Two air passages open at the foot of an underwater cylinder body, and each needs a closure that also locates the body on its base.

Heights count from the base's upper face:
- The body's foot is at 0.5, on a gasket with an 8.2 mm hole for each closure. From there an 8 mm bore runs up 10 mm, then a 6 mm airway leads to the cylinder floor at 64. An M5 air port enters from the side at 18.
- Below, the base has a recess 12 mm across and 1.5 deep, on the same axis.
- Seal 4 bar with an O-ring of 5.5 x 1.5.
- The air left between closure and cylinder floor must stay under 0.7 cm³, or the lift becomes springy. The free passage must be at least twice a hose bore of 3.1 mm².
- It touches both aluminium and stainless steel in water.
- 120 a year.

Acetal bridges the two metals without forming a cell with either, and turns easily from rod.

A 7.96 mm body fits the bore, and an 11.92 mm flange fits the recess, so the plug locates one on the other. The base shuts the flange in, against 0.4 × 50 = 20 N of air. At 1.4 mm it is thinner than its recess and never carries the body. The groove floor of 5.5 mm squeezes the O-ring by 17%.

An empty airway would hold about 1.6 cm³. A 5 mm stem therefore runs up it to 1 mm under the cylinder floor and leaves about 0.5 cm³. The ring of air round it still has 8.6 mm², nearly three hose bores. So slender a stem bends under the tool, hence the 60° centre hole in its tip for the tailstock.

The part in FreeCAD (millimetres):

```python
"""Bottom plug."""

import math
import FreeCAD as App
import Part
from FreeCAD import Vector

STROKE = 100
FIT = 0.04  # play of rods, guides and plugs; it comes off the shaft
BREAK = 0.3
GASKET_T = 0.5
COLUMN_H = 199.5
LEAD_IN = 30  # degrees from the axis: half the angle of the centre hole
PLUG_BORE_D = 8
GUIDE_L = 20
GUIDE_Z = COLUMN_H - GUIDE_L
PLUG_GROOVE_W = 2
PLUG_GROOVE_D = 5.5
PLUG_FLANGE_D, PLUG_FLANGE_T, PLUG_L, PLUG_SEAL_Z = 12, 1.4, 9, 3.5
RECESS_DEPTH = 1.5  # in the base, deeper than the flange, so that the column seats on its gasket
STEM_D, STEM_SHORT = 5, 1  # its stem fills the airway to just under the bore's floor, which keeps the air cushion small
STEM_CENTRE_D = 2.5  # a 60 degree centre hole in its tip
BUMPER_T = 1
PISTON_L = 12.5
RETAINER_T = 1.5  # a disc between the piston and its rod
ROD_Z = GUIDE_Z - STROKE - BUMPER_T
PISTON_Z = ROD_Z - RETAINER_T - PISTON_L
FLOOR_Z = PISTON_Z - BUMPER_T
STEM_TIP = GASKET_T + FLOOR_Z - STEM_SHORT


def round_bar(d, z0, z1):
    """A cylinder on the z axis, from z0 to z1."""
    return Part.makeCylinder(d / 2, z1 - z0, Vector(0, 0, z0))


def groove(part, d, z, width):
    """An outside groove, down to diameter d, from z up."""
    ring = round_bar(2 * d, z, z + width).cut(round_bar(d, z, z + width))
    return part.cut(ring)


def rims(part, *circles):
    """The round edges of the given (diameter, height)."""
    edges = [e for e in part.Edges if isinstance(e.Curve, Part.Circle)]
    return [e for e in edges if any(abs(2 * e.Curve.Radius - d) < 0.001 and abs(e.Curve.Center.z - z) < 0.001 for d, z in circles)]


def lead_in(wide, narrow, base, direction):
    """A cone from base, narrowing along direction; here it cuts the centre hole."""
    return Part.makeCone(wide / 2, narrow / 2, lead_in_length(wide, narrow), base, direction)


def lead_in_length(wide, narrow):
    return (wide - narrow) / 2 / math.tan(math.radians(LEAD_IN))


plug = round_bar(PLUG_FLANGE_D - 2 * FIT, -RECESS_DEPTH, PLUG_FLANGE_T - RECESS_DEPTH)
plug = plug.fuse(round_bar(PLUG_BORE_D - FIT, PLUG_FLANGE_T - RECESS_DEPTH, PLUG_L))
plug = plug.fuse(round_bar(STEM_D, PLUG_L, STEM_TIP)).removeSplitter()
plug = plug.cut(lead_in(STEM_CENTRE_D, 0, Vector(0, 0, STEM_TIP), Vector(0, 0, -1)))
plug = plug.makeChamfer(BREAK, rims(plug, (PLUG_BORE_D - FIT, PLUG_L), (PLUG_FLANGE_D - 2 * FIT, -RECESS_DEPTH)))
plug = groove(plug, PLUG_GROOVE_D, PLUG_SEAL_Z, PLUG_GROOVE_W)

result = plug
Part.show(result)
```
